A delivery robot carries dishes on two of these, hung between side columns whose faces are 386 mm apart. From the middle of the rim, y pointing back: two steel brackets support it from below, with flat tops 33 mm under the rim, from 96 to 190 mm on each side and from y = −54 to 114 mm. Their 4.5 mm holes are at ±134 mm, y = −26 and 86 mm. It holds 10 kg, and a 330 × 430 mm serving tray must fit in it. A guest may lean with 200 N on the front end, 250 mm ahead. On the upper one a guard rail with 8 mm legs stands at x = 175 mm, y = −40 and −186 mm, and takes 100 N sideways. On the lower one, plastic plugs close the rail's holes. Dishes are warm, and spills are wiped up. 6,000 a year.

The front end overhangs the brackets by 196 mm, so a lean of 200 N bends the tray with 39 N m. A plain dish with a 3.5 mm wall would see 43 MPa at its rim, too close to the 50 MPa or so that PC-ABS bears. So 16 ribs run lengthwise underneath, 12 mm deep, and nine cross them. The rim then sees about 18 MPa, or 20 with the payload.

The ribs keep their full depth from 130 mm ahead to 140 mm behind, well past the brackets, then taper toward both ends, where the bending fades. Over the brackets they form a flat keel that rests on the steel, with four bosses for tapping screws.

The dish is 384 × 504 mm, 1 mm clear of each column, with a rim 17.5 mm above its floor against sliding. Its flat floor is about 370 × 490 mm. The rail's two holes lie between the outermost rib and the side wall, which stiffen the floor there. Every tray has them, so one mould serves both levels.

CAD program (CadQuery, mm):

```python
"""Tray."""

import math
import cadquery as cq

SIDES = (1, -1)  # the robot's left, its right
LONG_DRAFT = 0.7  # deep draws, ribs and bosses
PIN_DRAFT = 0.5  # cored screw holes
AXLE_Y = 30  # the middle of the columns and of the brackets
TRAY_W, TRAY_L, TRAY_CORNER, TRAY_H, TRAY_WALL, TRAY_LEAN = 384, 504, 34, 21, 3.5, 4
KEEL = 33
KEEL_XS, KEEL_YS = [s * x for s in SIDES for x in (15, 45, 75, 102, 118, 134, 150, 164)], (-200, -150, -100, -45, -8, 30, 68, 105, 160)
KEEL_RIB, KEEL_FRONT, KEEL_REAR, KEEL_END = 2.2, -130, 140, 244  # the ribs keep their depth well past the brackets
TRAY_SCREW_X, TRAY_SCREW_DY = 134, 56
RAIL_X = 175
RAIL_YS = (-40, -186)
RAIL_HOLE = 8.6
FAR = 600


def tan(degrees):
    return math.tan(math.radians(degrees))


TRAY_SCREWS = [(s * TRAY_SCREW_X, AXLE_Y + k * TRAY_SCREW_DY) for s in SIDES for k in SIDES]


def tray_body(t):
    """z = 0 is the rim."""
    top = 1 if t else 0
    inset = t - top * tan(TRAY_LEAN)
    profile = (
        cq.Sketch()
        .rect(TRAY_W - 2 * inset, TRAY_L - 2 * inset)
        .vertices()
        .fillet(TRAY_CORNER - inset)
    )
    return (
        cq.Workplane("XY", origin=(0, 0, top))
        .placeSketch(profile)
        .extrude(t - TRAY_H - top, taper=TRAY_LEAN)
        .faces("<Z")
        .edges()
        .fillet(6 - t)
    )


root = 1 - TRAY_H
depth = KEEL + root

# a keel between the brackets, whose ribs run out toward both ends
long_ribs = (
    cq.Workplane("XY", origin=(0, 0, root))
    .pushPoints([(x, 0) for x in KEEL_XS])
    .rect(KEEL_RIB, 2 * KEEL_END)
    .extrude(-depth, taper=LONG_DRAFT)
)
cross_ribs = (
    cq.Workplane("XY", origin=(0, 0, root))
    .pushPoints([(0, y) for y in KEEL_YS])
    .rect(max(KEEL_XS) - min(KEEL_XS), KEEL_RIB)
    .extrude(-depth, taper=LONG_DRAFT)
)
side = (
    cq.Workplane("YZ")
    .polyline([(KEEL_FRONT, -KEEL), (KEEL_REAR, -KEEL), (KEEL_END - 2, -TRAY_H), (0, 0), (2 - KEEL_END, -TRAY_H)])
    .close()
    .extrude(FAR, both=True)
)
ribs = long_ribs.union(cross_ribs).intersect(side)

tray = tray_body(0).cut(tray_body(TRAY_WALL))
rim = tray.faces(">Z").val().innerWires()[0]
tray = tray.newObject(rim.Edges()).fillet(1.5)

bosses = (
    cq.Workplane("XY", origin=(0, 0, root))
    .pushPoints(TRAY_SCREWS)
    .circle(9 / 2)
    .extrude(-depth, taper=LONG_DRAFT)
)
screw_holes = (
    cq.Workplane("XY", origin=(0, 0, -KEEL))
    .pushPoints(TRAY_SCREWS)
    .circle(3.4 / 2)
    .extrude(KEEL - TRAY_H, taper=PIN_DRAFT)
)
rail_holes = (
    cq.Workplane("XY", origin=(0, 0, -TRAY_H))
    .pushPoints([(RAIL_X, y) for y in RAIL_YS])
    .circle(RAIL_HOLE / 2)
    .extrude(TRAY_WALL)
)

result = tray.union(ribs).union(bosses).cut(screw_holes).cut(rail_holes)
```
